- Job: the hinge end of a drone's hanging antenna, which folds up 80° by hand for packing and holds by friction.
- Datum: the pivot's centre. A 4.95 mm sleeve runs across a fork whose gap is 8.4 mm.
- Disc springs, 10 mm across, press on one side with 55 N and push the knuckle against the opposite cheek.
- The fork stops it, hanging and folded, in two half-round cradles of 6 mm radius. Round the pivot the fork leaves a radius of 6.4 mm.
- The fork ends 7.5 mm below the pivot.
- A 6 mm carbon pin, bonded in from below, carries the antenna; it needs 15 mm of hold.
- Worst load: a 20 N knock, 130 mm below the pivot.
- 200 a year, used outdoors.

The cradles ask for a round body 12 mm in diameter, and the springs ask for flat sides. So the piece is turned from 7075 bar and then flatted to 8 mm, which leaves 0.4 mm in the gap. Its head is rounded about the pivot to a radius of 6 mm, over its full thickness, and turns in the fork with 0.4 mm to spare. The pivot hole is reamed to 5 mm, so that play comes from the fit and not from the drill.

The springs set the head's shape. On a 12 mm round with a ball top, the flats would be only 2 × √(6² − 4²) = 8.9 mm wide, and the rim of a 10 mm spring would hang over by 0.5 mm at both sides and round the top. The head's flats are 12 mm across and reach 1 mm beyond the spring there. The head ends 2.6 mm under the pivot, where the spring's rim is down to 2 × √(5² − 2.6²) = 8.5 mm across and lies within the round body's flats. The cradles lose next to nothing by it, as they only begin √(6.4² − 6²) = 2.2 mm under the pivot.

The head's corners lie √(6² + 4²) = 7.2 mm from the piece's axis, so the bar is 16 mm. The body is turned down to 12 mm and the head is milled, which costs more than turning alone but needs no shim under the springs. The corners also catch on the hanging cradle if the piece is pushed into the fork from straight below, so it goes in half folded, at 40°, along its own axis between the two cradles.

From 7 mm under the pivot, just inside the fork, the body tapers from 12 to 7.8 mm, ending 22 mm under the pivot. The pin's socket, 6.1 mm by 15 mm, leaves a 0.85 mm wall at the mouth, where the bonded pin backs it.

A knock along the pivot can't make the hinge slip. It puts 20 × 108 = 2.2 N m on the thin wall at the socket's mouth, about 74 MPa even without the pin's help, which 7075 takes easily.

CAD program (build123d, mm):

```python
"""Antenna knuckle. Origin on the pivot, which lies along Y; the socket points down."""

from build123d import *

KNUCKLE_D, KNUCKLE_T, KNUCKLE_BARREL, KNUCKLE_L, KNUCKLE_TIP_D = 12, 8, 7, 22, 7.8
SOCKET_D = 6.1
SOCKET_L = 15
PIVOT_BORE = 5
HEAD_END = 2.6  # this far under the pivot the head ends and the round body begins
KNUCKLE_SHANK = [(KNUCKLE_D / 2, -KNUCKLE_BARREL), (KNUCKLE_TIP_D / 2, -KNUCKLE_L), (SOCKET_D / 2, -KNUCKLE_L), (SOCKET_D / 2, SOCKET_L - KNUCKLE_L)]

r = KNUCKLE_D / 2
with BuildPart() as knuckle:
    with BuildSketch(Plane.XZ):
        Polygon((0, -HEAD_END), (r, -HEAD_END), *KNUCKLE_SHANK, (0, SOCKET_L - KNUCKLE_L), align=None)
    revolve(axis=Axis.Z)
    Box(2 * KNUCKLE_D, KNUCKLE_T, 3 * KNUCKLE_L, mode=Mode.INTERSECT)
    # The head is round about the pivot, so that its flats carry the springs' whole rim
    with BuildSketch(Plane.XZ):
        Circle(r)
        with Locations((0, -HEAD_END)):
            Rectangle(KNUCKLE_D, KNUCKLE_D, align=(Align.CENTER, Align.MAX), mode=Mode.SUBTRACT)
    extrude(amount=KNUCKLE_T / 2, both=True)
    Cylinder(PIVOT_BORE / 2, 2 * KNUCKLE_T, rotation=(90, 0, 0), mode=Mode.SUBTRACT)

result = knuckle.part
```
